Upper covering of a drone's left wing panel, 200 a year. It meets the lower covering on the chord plane. x runs out from the root, y aft from the aircraft's nose.

- Length 880. The leading edge starts at y = 280 and sweeps 19.5°; the trailing edge starts at 677 and sweeps 7°.
- NACA four-digit thickness shape, about 32 mm above the chord plane at the root and 16 mm at the tip.
- Inside, foam webs 4.5 mm wide are bonded on, mostly at 44 mm pitch. The widest free strip, behind the leading edge at the root, is 53 mm.
- The aileron's hinge axis starts at x = 410, y = 677 and runs parallel to the trailing edge. The covering must end 4.5 mm ahead of it, from 1.5 mm inboard of its start out to the tip.
- Two screw heads in 10 mm flanges are reached from above at (252, 433) and (251, 599).
- Suction reaches 600 Pa. The surface must be smooth and painted.

This is a large, shallow, open shape, and 200 a year won't pay for an injection tool of this length. I vacuum-form it from polycarbonate sheet. The edge lies on the chord plane, so nothing undercuts the mould.

The wall is 0.8 mm because the foam does the supporting. The widest free strip is 53 mm. Held at both edges, it sees 0.0006 × 53² / 12 × 6 / 0.8² = 1.3 MPa at full suction and bows by about 0.1 mm. A thicker sheet would add weight with nothing to gain there.

After forming, the sheet is trimmed at root and tip and notched for the aileron. Two 11.6 mm holes let the 10 mm screw flanges through, with 0.8 mm all round for the bonded assembly's errors. The skin has no ribs or bosses of its own, since formed sheet can't provide them and the foam makes them needless.

The part in build123d (millimetres):

```python
"""Left upper wing skin."""

import math
from bisect import bisect
from dataclasses import dataclass
from functools import cache
from build123d import *

DATUM = 190  # height of the fuselage's parting plane above the floor
WING_WALL = 0.8
BOND, WIDE_BOND = 0.08, 0.18  # glue line under a skin; the wider one in the tail, the booms and the fuselage's seam
RIM = 0.075  # half the glue line between two half shells
BLUNT = 0.3  # rounding of the trailing edges
BODY_ROWS = [(0, 0, 0), (60, 76, 52), (160, 113, 77), (300, 145, 90), (460, 156, 94), (620, 134, 87), (800, 105, 73), (960, 87, 59), (1120, 67, 47), (1270, 37, 31)]
BELLY_ROWS = [(0, 0.48), (400, 0.5), (700, 0.55), (1000, 0.75), (1270, 0.95)]  # depth of the belly over the crown
FLARE = 115  # size of the blend from body to wing
STRAKE, FILLET = 0.11, 0.2  # how tightly it curves at the leading and the trailing edge
ROOT_X = 240  # wing root seam
ROOT_GAP = 0.6
TAIL_END = 1268
DROOP = 0.8
PLUG_Y = 520  # root and boom connectors
COVE = -4.5
SERVO_BAY = (-45, 14, -96, -40)
BOOM_AT, CANT = (487, 0, -27), 7
BOOM_SCREWS = ((433, 13, 50, 45), (599, 17.5, 41, 35))  # station, joint face, head's seat, length
BOOM_PLUG_Z = 18
PEDESTAL = (15, 57)


def sin(angle):
    return math.sin(math.radians(angle))


def cos(angle):
    return math.cos(math.radians(angle))


def tan(angle):
    return math.tan(math.radians(angle))


def faired(rows):
    """A smooth curve through (station, value) rows, straight beyond them."""
    xs, vs = zip(*rows)
    rates = [(b - a) / (q - p) for (p, a), (q, b) in zip(rows, rows[1:])]
    slopes = [(r * (c - b) + s * (b - a)) / (c - a) for r, s, a, b, c in zip(rates, rates[1:], xs, xs[1:], xs[2:])]
    slopes = [1.5 * rates[0] - slopes[0] / 2, *slopes, 1.5 * rates[-1] - slopes[-1] / 2]

    def value(x):
        k = bisect(xs, x) - 1
        if not 0 <= k < len(rates):
            k = max(k, 0)
            return vs[k] + slopes[k] * (x - xs[k])
        h = xs[k + 1] - xs[k]
        t = (x - xs[k]) / h
        return (1 - t) ** 2 * ((1 + 2 * t) * vs[k] + t * h * slopes[k]) + t * t * ((3 - 2 * t) * vs[k + 1] + (t - 1) * h * slopes[k + 1])

    return value


def aerofoil(y, front, rear, rise):
    """The NACA four-digit thickness law, rise x chord high."""
    chord, ahead, behind = rear - front, max(front - y, 0), max(y - rear, 0)
    s = min(max((y - front) / chord, 0), 1)
    high = rise * chord * (2.969 * s ** 0.5 - 1.26 * s - 3.516 * s ** 2 + 2.843 * s ** 3 - 1.036 * s ** 4)
    return high ** 2 + BLUNT * chord * s * (1 - s) - ((2.969 * rise) ** 2 * chord + BLUNT + STRAKE * ahead) * ahead - (BLUNT + FILLET * behind) * behind


@dataclass(frozen=True)
class Panel:
    """A straight-tapered flying surface in its own frame: x out from the root, y aft, z up from the chord plane."""
    front: float  # leading edge at the root
    rear: float  # trailing edge at the root
    front_sweep: float
    rear_sweep: float
    rise: float  # upper surface over the chord
    under: float  # lower surface over the upper
    span: float  # to the tip fitting
    flap_start: float
    flap_chord: float  # behind the hinge line
    flap_nose: float  # radius
    hinge_z: float
    play: float  # at each end of the control surface, enough for 70 K of warming
    wall: float
    bond: float

    def edges(self, x):
        return self.front + x * tan(self.front_sweep), self.rear + x * tan(self.rear_sweep)

    def __call__(self, x, y, side):
        return aerofoil(y, *self.edges(x), self.rise) * (1 if side > 0 else self.under ** 2)

    @property
    def hinge(self):
        return Location((self.flap_start, self.edges(self.flap_start)[1] - self.flap_chord / cos(self.rear_sweep), self.hinge_z), (0, 0, self.rear_sweep))

    @property
    def flap_length(self):
        return math.floor((self.span - self.flap_start - 1 - 8 * sin(self.rear_sweep)) / cos(self.rear_sweep))

    @property
    def flap_lean(self):
        return Rot(-math.degrees(math.atan2(self.hinge_z, self.flap_chord)), 0, 0)


WING = Panel(280, 677, 19.5, 7, 0.08, 0.5, 880, 410, 50, 6.5, 2.3, 1.2, WING_WALL, BOND)
crown = faired([(y, top ** 2) for y, _, top in BODY_ROWS])
slimness = faired([(y, top / half if half else BODY_ROWS[1][2] / BODY_ROWS[1][1]) for y, half, top in BODY_ROWS])
belly = faired(BELLY_ROWS)


def fuselage(x, y, side):
    """An elliptical body that flares into the wing roots."""
    body, wing = crown(y) - (slimness(y) * x) ** 2, WING(abs(x) - ROOT_X, y, 1)
    both = max(body, wing) + max(1 - abs(body - wing) / FLARE ** 2, 0) ** 3 * FLARE ** 2 / 6
    return both if side > 0 else both * (WING.under + (belly(y) - WING.under) * (1 - (x / ROOT_X) ** 2) ** 2) ** 2


def normal(form, x, y, side):
    here, step = form(x, y, side), 0.01
    way = ((here - form(x + step, y, side)) / step, (here - form(x, y + step, side)) / step, side * 2 * math.sqrt(max(here, 0)))
    return [k / math.hypot(*way) for k in way]


def height(form, x, y, side, depth=0.0):
    """Distance from the parting to the surface that lies depth under the outside."""
    u = v = 0.0
    for _ in range(8 if depth else 0):
        nx, ny, _ = normal(form, x + u, y + v, side)
        u, v = depth * nx, depth * ny
    square = form(x + u, y + v, side)
    return math.sqrt(square) - math.sqrt(max(depth ** 2 - u * u - v * v, 0)) if square > 0 else -1.0


def last(holds, start, end):
    """How far from start toward end a condition holds."""
    if holds(end):
        return end
    for _ in range(26):
        middle = (start + end) / 2
        start, end = (middle, end) if holds(middle) else (start, middle)
    return start


def spread(start, end, count):
    return [start + (end - start) * (1 - cos(180 * k / count)) / 2 for k in range(count + 1)]


def spline(points):
    return Edge.make_spline([Vector(*p) for p in points], parameters=list(range(len(points))))


def closed(first, second):
    """Two curves that run the same way, joined at both ends."""
    return Wire([first, Edge.make_line(first @ 1, second @ 1), second, Edge.make_line(second @ 0, first @ 0)])


def arch(form, x, side, depth):
    """The skin's line from leading to trailing rim at x."""
    middle = sum((WING if form is fuselage else form).edges(0 if form is fuselage else x)) / 2
    edge = WIDE_BOND / 2 if form is fuselage else RIM / 3
    ends = [last(lambda y: height(form, x, y, side, depth) > edge, middle, middle + far) for far in (-600, 1000)]
    ys = spread(*ends, 36 if form is fuselage else 24)
    return spline([(x, y, side * (edge if y in (ys[0], ys[-1]) else height(form, x, y, side, depth))) for y in ys])


def stations(form):
    """Where the sections stand; they run on past the skin's ends."""
    more = 30
    if form is fuselage:
        half = [*range(0, 140, 5), *range(140, ROOT_X + more + 1, 10)]
        return [-x for x in half[:0:-1]] + half
    return [-more + (form.span + 2 * more) * k / 3 for k in range(4)]


@cache
def skin(form, side, outer, inner):
    """The half shell between two depths under the outside."""
    with BuildPart() as half:
        add(Solid.make_loft([closed(arch(form, x, side, outer), arch(form, x, side, inner)) for x in stations(form)]))
        if form is fuselage:
            Box(2 * ROOT_X, 3 * TAIL_END, 2 * DATUM, mode=Mode.INTERSECT)
        else:
            split(bisect_by=Plane.XY.offset(side * RIM), keep=Keep.TOP if side > 0 else Keep.BOTTOM)
            split(bisect_by=Plane.YZ)
            split(bisect_by=Plane.YZ.offset(form.span), keep=Keep.BOTTOM)
    return half.part


def flat(place):
    """The same place on the parting."""
    return Pos(0, 0, -place.position.Z) * place


WING_AT = Location((ROOT_X + ROOT_GAP, 0, 0), (0, DROOP, 0))
BOOM = Location(BOOM_AT, (0, CANT, 0))
BOOM_IN_WING = WING_AT.inverse() * BOOM


def servo_opening(grow=0.0):
    x0, x1, y0, y1 = SERVO_BAY
    with BuildSketch() as opening:
        with Locations(((x0 + x1) / 2, (y0 + y1) / 2)):
            RectangleRounded(x1 - x0 - 6 + 2 * grow, y1 - y0 - 6 + 2 * grow, 3 + grow)
    return opening.sketch


def flap_notch(panel):
    with BuildSketch() as notch:
        with Locations((-panel.play - 0.3, COVE)):
            RectangleRounded(panel.flap_length + 50, panel.flap_chord + 20, 2, align=(Align.MIN, Align.MIN))
    return flat(panel.hinge) * notch.sketch


def panel_openings(panel, side):
    with BuildSketch() as openings:
        add(flap_notch(panel))
        if side < 0:
            add(flat(panel.hinge) * servo_opening())
        if panel is WING:
            for y, face, seat, _ in BOOM_SCREWS:
                with Locations(((BOOM_IN_WING * Pos(0, y, seat if side > 0 else face - 2)).position.X, y)):
                    Circle(5.8 if side > 0 else 6.5)
            if side < 0:
                with Locations(((BOOM_IN_WING * Pos(0, 0, BOOM_PLUG_Z - 6)).position.X, PLUG_Y)):
                    RectangleRounded(PEDESTAL[0] + 3, PEDESTAL[1] + 3, 2)  # for the boom's plug
    return openings.sketch


@cache
def panel_skin(panel, side):
    with BuildPart() as sheet:
        add(skin(panel, side, 0, panel.wall))
        extrude(panel_openings(panel, side), amount=50, both=True, mode=Mode.SUBTRACT)
    return sheet.part


result = panel_skin(WING, 1)
```
